- A sliding finger that presses a microplate into one corner of its nest, and lets go when the carrier is fully out.
- Datum: the nest's centre, x to the rear, y across. With the plate seated, the 45 degree point of its rounded corner is at x 41.4, y -62.6.
- Guide: an aluminium channel along x, centred on y -62.6, 6.2 mm wide. Its floor is level with the plate's underside, and a cover closes it 6 mm higher.
- Spring: 5 mm in diameter, 24 mm long when free, 0.43 N/mm. Its fixed end is at x 124, and it should be 18 mm long with a plate held.
- Release: a wall moves a 3 mm steel pin back by 3 mm. The pin stands upright in the finger at x 101.5 and passes down through a slot in the channel floor.
- Wiped with 70% ethanol, up to 45 °C.
- 600 a year.

One spring has to seat the plate in two directions, so the finger's tip is cut at 45 degrees. The spring gives 0.43 x 6 = 2.6 N, and without friction the tip presses the plate toward each datum wall with that force. The sloping face is 5.5 mm wide in y and meets the plate's corner near its middle.

The finger is milled from acetal, which slides in the aluminium channel without grease close to the samples. It is 6 mm wide and 5.8 mm high: 0.1 mm free on each side and 0.2 mm under the cover.

Its rear end is at x 106, which leaves the spring its 18 mm. The flat end is larger than the 5 mm spring.

The hole for the release pin is reamed to 2.93 mm, so that a 3 mm pin holds by its press fit, with 1.5 mm of acetal on each side. When the pin is moved back 3 mm, the tip opens 3 x sin 45° = 2.1 mm from the plate, which can then be lifted out freely.

The model, in build123d:

```python
"""Pusher. Its 45 degree tip presses the plate's corner toward both datum walls.

x is counted from the nest's centre, y from the channel's centre line (the brief's y -62.6), z from the channel's floor.
"""

from math import sqrt
from build123d import *

CARRIER_THICK = 9
LEDGE = 3
NEST, WARE = (86.2, 128.4), (85.48, 127.76)  # SBS nest and SBS plate
PUSHER_Y = -62.6
PUSHER_END = 106
TRIP_X = 101.5
TRIP_HOLE = 2.93
CUT = Mode.SUBTRACT
SEATED = ((WARE[0] - NEST[0]) / 2, (NEST[1] - WARE[1]) / 2)  # the plate, pushed to its datum walls

back = 3.18 * (1 - sqrt(0.5))
x = SEATED[0] + WARE[0] / 2 - back + PUSHER_Y - (SEATED[1] - WARE[1] / 2 + back)
with BuildPart() as pusher:
    with BuildSketch():
        Polygon((x - 2.5, -3), (PUSHER_END, -3), (PUSHER_END, 3), (x + 3, 3), (x - 2.5, -2.5), align=None)
        with Locations((TRIP_X, 0)):
            Circle(TRIP_HOLE / 2, mode=CUT)
    extrude(amount=CARRIER_THICK - LEDGE - 0.2)

result = pusher.part
```
